This part closes the top and the two sloping ends of an indoor draft hood, and connects it to the vent. It sits on two flat side walls, 0.8 mm thick and 174 mm over their outer faces. From the centre line and the base, each wall's top edge is 395.8 mm up and reaches 123.2 mm out, then the edge falls at 65° from level to a shoulder 254.3 mm out and 114.6 mm up. The ends must be covered down to that shoulder. Centrally on top comes the plain end of a 6 inch vent pipe, 152.4 mm bore, held by three No. 8 sheet metal screws and pressing down with 50 N. Flue gas is at up to 200 °C, the room is damp, and the outside is painted. We build 2,000 hoods a year.

One folded strip covers all three faces, so there is no seam across the top. It is 0.8 mm galvanised DX51D, with a 248 mm top and two 311 mm skirts at the walls' 65°.

Laps 16 mm wide fold down outside the walls with 0.2 mm of play, ready for spot welding. The wall edges seat in the laps' bends. Lap ends are cut at 45° at the folds, which leaves a V; uncut, they would overlap there.

The collar is drawn from the top sheet, so it needs no joint. It is 151.6 mm outside, which leaves the pipe 0.4 mm a side, less 0.06 mm of powder. Its 13 mm height gives the screws a lap and stretches the hole's edge by about 20%; 16 mm would need 26%, beyond the steel's guaranteed 22%. The pipe stands on the collar's root, and the upright wall stiffens the sheet there.

The blank is laser cut and folded. The collar is pressed last, with one plug and ring die, which 2,000 a year justifies.

The model, in CadQuery:

```python
"""Wrapper. Top and both skirts in one, with six laps and the collar drawn up from the top.

z = 0 is the outer face of the flat top, 397 mm above the hood's base; x = y = 0 is the collar's axis.
"""

from math import cos, radians, sin, tan
import cadquery as cq

T = 0.8                     # sheet thickness
R = 1                       # inside radius of its bends
WIDTH = 174                 # over the side panels
LAP = 16                    # spot-welded flanges outside the side panels
WELD_PLAY = 0.2             # a side, at the laps, for the brake's scatter; the electrodes close it
MITRE = 45                  # ends of flanges that meet at a fold
RELIEF = 2                  # between bends that meet
TOP_L = 248
SKIRT_L = 311
SKIRT_SLOPE = 65
SKIRT_LAP_TAPER = 15        # toward the skirt's lower edge
COLLAR_BORE = 150           # 151.6 outside: the plain end of 6 inch vent pipe (152.4 bore) slips over it and stands on the top
COLLAR_H = 13               # lap for the pipe's three No. 8 screws
COLLAR_ROOT_R = 1.6
BEND = R + T                # outside radius
OUTSIDE = WIDTH + 2 * (T + WELD_PLAY)   # over the laps


def polar(start, length, angle):
    return start[0] + length * cos(radians(angle)), start[1] + length * sin(radians(angle))


def leg_outline(start, end, width, tapers):
    """The flat of a flange beyond its bend; its ends are cut at these angles to the bend."""
    leg = width - BEND
    first, last = (leg * tan(radians(90 - taper)) for taper in tapers)
    return (start, 0), (end, 0), (end - last, leg), (start + first, leg)


def flanges(start, end, over, width, tapers=(90, 90)):
    """Two flanges, folded down from the edges of a face on z = 0, from x = start to end."""
    centre = (over / 2 - BEND, -BEND)
    bend = (
        cq.Workplane("YZ", origin=(start, 0, 0))
        .moveTo(*polar(centre, R, 0))
        .lineTo(*polar(centre, BEND, 0))
        .threePointArc(polar(centre, BEND, 45), polar(centre, BEND, 90))
        .lineTo(*polar(centre, R, 90))
        .threePointArc(polar(centre, R, 45), polar(centre, R, 0))
        .close()
        .extrude(end - start)
    )
    leg = (
        cq.Workplane(cq.Plane(origin=(0, over / 2, -BEND), xDir=(1, 0, 0), normal=(0, 1, 0)))
        .polyline(leg_outline(start, end, width, tapers))
        .close()
        .extrude(-T)
    )
    return bend.union(leg).mirror("XZ", union=True)


x, z = polar((TOP_L / 2, 0), SKIRT_L, -SKIRT_SLOPE)
inner_x, inner_z = polar((x, z), T, -SKIRT_SLOPE - 90)
fold = TOP_L / 2 - BEND * tan(radians(SKIRT_SLOPE / 2))
left, right = (-fold, -BEND), (fold, -BEND)     # centres of the bends
sheet = (
    cq.Workplane("XZ", origin=(0, OUTSIDE / 2 - BEND, 0))
    .moveTo(-x, z)
    .lineTo(*polar(left, BEND, 90 + SKIRT_SLOPE))
    .threePointArc(polar(left, BEND, 90 + SKIRT_SLOPE / 2), polar(left, BEND, 90))
    .lineTo(*polar(right, BEND, 90))
    .threePointArc(polar(right, BEND, 90 - SKIRT_SLOPE / 2), polar(right, BEND, 90 - SKIRT_SLOPE))
    .lineTo(x, z)
    .lineTo(inner_x, inner_z)
    .lineTo(*polar(right, R, 90 - SKIRT_SLOPE))
    .threePointArc(polar(right, R, 90 - SKIRT_SLOPE / 2), polar(right, R, 90))
    .lineTo(*polar(left, R, 90))
    .threePointArc(polar(left, R, 90 + SKIRT_SLOPE / 2), polar(left, R, 90 + SKIRT_SLOPE))
    .lineTo(-inner_x, inner_z)
    .close()
    .extrude(OUTSIDE - 2 * BEND)
)

top_laps = flanges(RELIEF - TOP_L / 2, TOP_L / 2 - RELIEF, OUTSIDE, LAP, (MITRE, MITRE))
skirt_laps = (
    flanges(RELIEF, SKIRT_L, OUTSIDE, LAP, (MITRE, SKIRT_LAP_TAPER))
    .rotate((0, 0, 0), (0, 1, 0), SKIRT_SLOPE)
    .translate((TOP_L / 2, 0, 0))
)

collar = COLLAR_BORE / 2 + T
root = collar + COLLAR_ROOT_R
root_centre = (root, COLLAR_ROOT_R)
neck = (
    cq.Workplane("XZ")
    .moveTo(collar, COLLAR_H)
    .lineTo(collar, COLLAR_ROOT_R)
    .threePointArc(polar(root_centre, COLLAR_ROOT_R, 225), (root, 0))
    .lineTo(root + T, 0)
    .lineTo(root + T, -T)
    .lineTo(root, -T)
    .threePointArc(polar(root_centre, COLLAR_ROOT_R + T, 225), (COLLAR_BORE / 2, COLLAR_ROOT_R))
    .lineTo(COLLAR_BORE / 2, COLLAR_H)
    .close()
    .revolve(360, (0, 0, 0), (0, 1, 0))
)

result = (
    sheet
    .union(top_laps)
    .union(skirt_laps)
    .union(skirt_laps.rotate((0, 0, 0), (0, 0, 1), 180))
    .cut(cq.Workplane("XY").circle(root).extrude(-T))
    .union(neck)
)
```
